Inspection hatches on a saw's sheet-metal covers are watched by safety switches that sense the closed hatch. The cover is too thin to hold a switch, so something behind it must.

- Cover: 2 mm steel sheet with a 19 mm hole for the switch.
- Switch: threaded body M18 × 1, 80 g, screwed in from behind until its face is 1 mm under the cover's outer face, then locked with a 4 mm nut.
- The edge of the hatch's opening runs 15 mm from the switch's axis. Nothing may show in the opening.
- The switch must keep its depth under vibration and when someone knocks its cable.
- It must not be removable from outside.
- Two a machine, so 120 a year.

What the 2 mm sheet lacks is thread: at a pitch of 1 mm it would give two turns. A 6 mm plate behind it gives six, and the lock nut then holds the depth.

The plate is S235, 60 × 40 mm, welded to the back of the cover, so no screw shows outside. It is laser-cut, then tapped M18 × 1 through its one hole.

The hole sits off centre. Toward the hatch's opening the plate reaches 13 mm from the axis, which keeps it 2 mm back from the edge. On the other side it reaches 27 mm, and it runs 30 mm each way along the edge. A knock on the cable is thus spread over a patch of sheet much larger than the switch, with room for short welds on the sides away from the opening.

CAD program (build123d, mm):

```python
"""Switch boss."""

from build123d import *

X, Y, Z = Vector(1, 0, 0), Vector(0, 1, 0), Vector(0, 0, 1)
CUT = Mode.SUBTRACT
SHEET = 2  # covers
SWITCH_BOSS = 6


def middle(span):
    return (span[0] + span[1]) / 2


def about(centre, size):
    return centre - size / 2, centre + size / 2


def across(way, at):
    """The plane square to X, Y or Z at that coordinate; a sketch on it has the other two, in the order x, y, z."""
    return Plane.YZ.offset(at) if way == X else Plane.XZ.offset(-at) if way == Y else Plane.XY.offset(at)


def rounds(d, way, span, centres=((0, 0),), mode=Mode.ADD):
    """Cylinders along X, Y or Z."""
    with BuildSketch(across(way, span[0])) as sketch:
        with Locations(*centres):
            Circle(d / 2)
    extrude(sketch.sketch, span[1] - span[0], dir=way, mode=mode)


def holes(d, way, span, centres=((0, 0),)):
    rounds(d, way, span, centres, CUT)


def plate(way, span, us, vs, corner=3, mode=Mode.ADD):
    """A rectangle with round corners, its thickness along way."""
    with BuildSketch(across(way, span[0])) as sketch:
        with Locations((middle(us), middle(vs))):
            RectangleRounded(us[1] - us[0], vs[1] - vs[0], corner)
    extrude(sketch.sketch, span[1] - span[0], dir=way, mode=mode)


with BuildPart() as p:
    plate(Z, (-SHEET - SWITCH_BOSS, -SHEET), about(0, 60), (-13, 27))
    holes(18, Z, (-SHEET - SWITCH_BOSS, -SHEET))

result = p.part
```
